This bar closes the top of a baby crib's front. An adult lowers it to lift the child out.

Distances are from the post at each end; the posts are 1200 mm apart.
- It slides on two upright 6.35 mm rods, 26 mm from the posts, and must run freely without fitting.
- Raised, it lies on a sprung hook at each end. The hook's nose is 18 mm from the post. A square tooth stands up from the hook, 16.2 to 18 mm from the post, 3 mm high and 6 mm wide.
- The tooth must lock the bar until it is lifted 4 mm. A stop allows 6 mm.
- Pressed back, the hook clears anything 12 mm or more from the post.
- Rising, the bar must push the hooks aside by itself.
- Lowered, it rests on a rail 20 mm wide, whose top is 90 mm below the raised bar's underside.
- An adult may lean on it with 300 N.
- Yearly need: 20,000.

The bar has to guide, lock and open its own latches, and all three can be cut into one straight strip. It is beech, 20 x 28 mm and 1176 mm long, so its lower corners stop 12 mm from the posts, where a pressed hook clears them.

The ends are mitred 13 degrees. The top corners are then 18.5 mm from the posts, just inside the hooks' noses, and the slope bends the hooks back as the bar rises. If it is let go too soon, the hooks press it down again.

A pocket under each end, 13 x 3.6 mm and 3.5 mm deep, takes the tooth behind a 3.5 mm lip. Its walls are square, so pushing the hook does not free it. A 4 mm lift clears the tooth by 1 mm.

The rod holes are 7.2 mm, for 0.85 mm of play. Leaning with 300 N gives 88 Nm and 35 MPa.

With the rail 90 mm below it, the raised bar leaves an opening where EN 716 allows 65 mm, and a child can be trapped in it. The designer of the crib's front is therefore asked to set the rail 35 mm higher, on slats 35 mm longer, with rods 35 mm shorter and the posts' holes for the rail's screws 35 mm higher: the opening is then 55 mm, or 61 mm with the bar lifted to its stop. No crib may be made without this. The bar suits the higher rail as it is: it drops 55 mm and is 28 mm high, so it still passes below the hooks and they spring back over it.

The bar is mitred on the saw, then pocketed and drilled in one set-up and painted.

CAD program (FreeCAD, mm):

```python
"""Drop bar. The origin is at its middle, halfway between the posts, and z points up."""

import math

import FreeCAD as App
import Part
from FreeCAD import Vector

INSIDE_L = 1200
EDGE_R = 3
RAIL_T = 20
RAIL_H = 28
BAR_GAP = 12
BAR_L = INSIDE_L - 2 * BAR_GAP
BAR_MITRE = 13  # its ends are the catches' lead-in, and a bar let go short of the click slides off them
LIP, POCKET_W, POCKET_L, POCKET_DEPTH = 3.5, 3.6, 13, 3.5  # a square-walled pocket under each end takes the catch's tooth
POCKET_X = BAR_L / 2 - LIP - POCKET_W / 2
ROD_OFFSET = 26
ROD_X = INSIDE_L / 2 - ROD_OFFSET
ROD_SLIDE_D = 7.2


def strip(length, height):
    """Moulded rail stock along x."""
    box = Part.makeBox(length, RAIL_T, height, Vector(-length / 2, -RAIL_T / 2, -height / 2))
    edges = [e for e in box.Edges if abs(e.tangentAt(e.FirstParameter).x) > 0.99]
    return box.makeFillet(EDGE_R, edges)


def pocket(x):
    """Round-ended slot along y, sunk into the underside at x."""
    r = POCKET_W / 2
    y = POCKET_L / 2 - r
    z = -RAIL_H / 2
    a, b = Vector(x + r, -y, z), Vector(x + r, y, z)
    c, d = Vector(x - r, y, z), Vector(x - r, -y, z)
    outline = Part.Wire([
        Part.LineSegment(a, b).toShape(),
        Part.Arc(b, Vector(x, y + r, z), c).toShape(),
        Part.LineSegment(c, d).toShape(),
        Part.Arc(d, Vector(x, -y - r, z), a).toShape(),
    ])
    return Part.Face(outline).extrude(Vector(0, 0, POCKET_DEPTH))


TOP_L = BAR_L - 2 * RAIL_H * math.tan(math.radians(BAR_MITRE))

profile = Part.makePolygon([
    Vector(-BAR_L / 2, -RAIL_T, -RAIL_H / 2),
    Vector(BAR_L / 2, -RAIL_T, -RAIL_H / 2),
    Vector(TOP_L / 2, -RAIL_T, RAIL_H / 2),
    Vector(-TOP_L / 2, -RAIL_T, RAIL_H / 2),
    Vector(-BAR_L / 2, -RAIL_T, -RAIL_H / 2),
])
mitred = Part.Face(profile).extrude(Vector(0, 2 * RAIL_T, 0))

pockets = [pocket(x) for x in (-POCKET_X, POCKET_X)]

rod_holes = [
    Part.makeCylinder(ROD_SLIDE_D / 2, 2 * RAIL_H, Vector(x, 0, -RAIL_H))
    for x in (-ROD_X, ROD_X)
]

bar = strip(BAR_L, RAIL_H).common(mitred)
for tool in rod_holes + pockets:
    bar = bar.cut(tool)

result = bar
Part.show(result)
```
